- Hangs a rover's rear bumper bar from a cross shaft and works a switch above it.
- Datum: the lever's foot; heights up, distances forward.
- Bar: its level leg, 2 mm thick, has its top at height 12 and is clamped between two M5 nuts, the upper one 4.7 mm high. The lever is upright here.
- Shaft: 5.1 mm cross hole, centre at height 94, 18.6 mm forward, tilted 16° from upright. An M4 set screw in the shaft's end locks the lever in it.
- Rest: an edge at height 148 meets the front face.
- Switch: 5 mm plunger at height 180.
- Room above: up to height 220.
- Bump: 35 N across the lever at the shaft, with the bar held.
- Two a year, outdoors in dry weather.

The shaft's hole takes a 5 mm rod and the bar takes M5 nuts, so one bent rod does the whole job. I use bright C45, zinc plated, with 20 mm of M5 thread at the foot.

It rises straight, bends 16° at a knee 29 mm up with 20 mm radius, and runs on to height 189. The bend starts about 26 mm up, so the thread stays on the straight part. The straight upper length lets the lever be pushed through the shaft from below, and its end covers the plunger.

The weak point is the thread just above the upper nut. There 35 N x 77 mm = 2.7 N m on a 4.02 mm core gives about 420 MPa, against about 560 of yield for drawn bar this thin. That leaves little margin, so the bump needs a test.

The model, in build123d:

```python
"""Bumper lever. M5 at its foot, which is the origin."""

import math
from build123d import *

LEVER_D = 5
LEVER_X = -347
LEVER_Z = (151, 180, 340)
LEVER_LEAN = 16
LEVER_R = 20


def lever_x(z):
    """Where the middle of the lever's leaning part is at height z. Both count from the rover's zero, where the foot is at x = -347, z = 151."""
    return LEVER_X + (z - LEVER_Z[1]) * math.tan(math.radians(LEVER_LEAN))


foot, knee, top = LEVER_Z
with BuildPart() as lever:
    with BuildLine(Plane.XZ):
        FilletPolyline((0, 0), (0, knee - foot), (lever_x(top) - LEVER_X, top - foot), radius=LEVER_R)
    with BuildSketch():
        Circle(LEVER_D / 2)
    sweep()

result = lever.part
```
